Design the handlebar by which one person pushes and steers a loaded machine. Its datum is the middle of the cross bar, which two 6 mm steel plates hold from the front, 20 to 26 mm to each side. The hands hold upright grips 115 mm to the left and right. All fittings suit a 25 mm tube. On the right leg sit a button valve from 53 to 81 mm below the bar, a control from 86 to 144, and a rubber grip from 150 to 270. The left leg takes a rubber grip 215 mm long. Each hand may push or pull with 220 N. The bar lives outdoors and on sites; 100 are made a year.

The grips and the cross bar form a U that hangs downward, so a single tube with two bends replaces three pieces and their welds. Mild steel bends and welds well; a coat of paint protects it.

The tube is 25 x 2 mm. A hand at the middle of the right grip pushes 210 mm below the bar, which gives 46 N m. Over the tube's 770 mm³ that is 60 MPa.

Both bends have a 50 mm centreline radius, two tube diameters. The legs end 270 mm below the bar, so 220 mm of each stay straight. That takes the 215 mm grip on the left. On the right, the button valve starts just 3 mm below the bend.

The model, in CadQuery:

```python
"""Handle tube. The origin is the middle of its cross bar."""

import cadquery as cq

HANDLE_D = 25
HANDLE_WALL = 2
HANDLE_BEND = 50
HANDLE_X = 115
HANDLE_Z = 1150
HANDLE_FOOT = 880

drop = HANDLE_FOOT - HANDLE_Z
path = (
    cq.Workplane("XZ")
    .moveTo(-HANDLE_X, drop)
    .lineTo(-HANDLE_X, -HANDLE_BEND)
    .tangentArcPoint((HANDLE_BEND, HANDLE_BEND))
    .lineTo(HANDLE_X - HANDLE_BEND, 0)
    .tangentArcPoint((HANDLE_BEND, -HANDLE_BEND))
    .lineTo(HANDLE_X, drop)
)
tube = (
    cq.Workplane("XY", origin=(-HANDLE_X, 0, drop))
    .circle(HANDLE_D / 2)
    .circle(HANDLE_D / 2 - HANDLE_WALL)
    .sweep(path)
)

result = tube
```
